A steered drive wheel hangs on one side of this upright plate, and its motor sits on the other. The plate carries the wheel's whole load up into the steering fork.

Datum: the wheel's axis and the plate's wheel-side face.
- Wheel's mid-plane: 36 mm from that face. Load 2.8 kN steady, 7.4 kN in the worst shock.
- Hub reducer on the wheel side: flange 122 mm, pilot 70 mm and 4 mm high, eight M8 screws on a 104 mm circle, in pairs 15° either side of the vertical and the horizontal.
- Motor on the other side: 80 mm square, pilot 70 mm and 3 mm high, four M6 screws on a 90 mm circle at 45°.
- The fork's top plate lies 95 mm above the axis and is welded on.
- Two gussets, 8 mm thick, are welded to the motor side, 57 mm either side of the middle.
- Cables of 12 and 7 mm pass over the motor toward the steering axis.
- 200 a year.

Motor and reducer share one axis, so one 70 mm bore takes both pilots. The plate is 12 mm thick, and the pilots use 7 mm of that. The bore and all screw holes are machined from the same zero: clearance holes for the reducer, M6 threads for the motor.

The outline is 130 mm wide and rounded about the axis, which leaves 4 mm around the reducer's flange and room for a weld outside each gusset. A notch 44 mm wide and 26 mm deep in the top edge lets the cables through.

The notch leaves 86 mm of width. In the worst shock, 7.4 kN acts 42 mm from the plate's middle: 311 N m on 2,060 mm³ is 151 MPa, even without the gussets. S355 carries that and welds well. Laser cutting suits 200 plates a year, and only the seat and holes need a machine.

The part in build123d (millimetres):

```python
"""Fork cheek."""

import math
from functools import cache
from build123d import *

WHEEL_D = 200
AXLE_Z = WHEEL_D / 2
CHEEK_T = 12
CHEEK_W = 130
REDUCER_CIRCLE = 104
REDUCER_ANGLES = [a + b for a in (0, 90, 180, 270) for b in (-15, 15)]
FORK_Z = 195
LEAD_NOTCH = (44, 26)
TRACTION = dict(square=80, pilot=70, circle=90, screw=6, shaft=19, reach=35, flange=9, stator=85, brake=32, rotor=42)
CLEAR = {3: 3.4, 4: 4.5, 5: 5.5, 6: 6.6, 8: 9, 10: 11, 12: 13.5}  # clearance holes, ISO 273
CUT = Mode.SUBTRACT


def polar(d, angle):
    return d / 2 * math.cos(math.radians(angle)), d / 2 * math.sin(math.radians(angle))


def ring_of(d, count, start=0):
    return [polar(d, start + 360 * k / count) for k in range(count)]


def holes(d, places):
    with Locations(*places):
        Circle(d / 2, mode=CUT)


def window(x0, x1, y0, y1, r):
    with Locations(((x0 + x1) / 2, (y0 + y1) / 2)):
        RectangleRounded(abs(x1 - x0), abs(y1 - y0), r, mode=CUT)


@cache
def make_fork_cheek():
    top = FORK_Z - AXLE_Z
    with BuildPart() as cheek:
        with BuildSketch():
            Circle(CHEEK_W / 2)
            Rectangle(CHEEK_W, top, align=(Align.CENTER, Align.MIN))
            window(-LEAD_NOTCH[0] / 2, LEAD_NOTCH[0] / 2, top - LEAD_NOTCH[1], top + 20, 8)
            Circle(TRACTION["pilot"] / 2, mode=CUT)
            holes(TRACTION["screw"], ring_of(TRACTION["circle"], 4, 45))
            holes(CLEAR[8], [polar(REDUCER_CIRCLE, a) for a in REDUCER_ANGLES])
        extrude(amount=CHEEK_T)
    return cheek.part


result = make_fork_cheek()
```
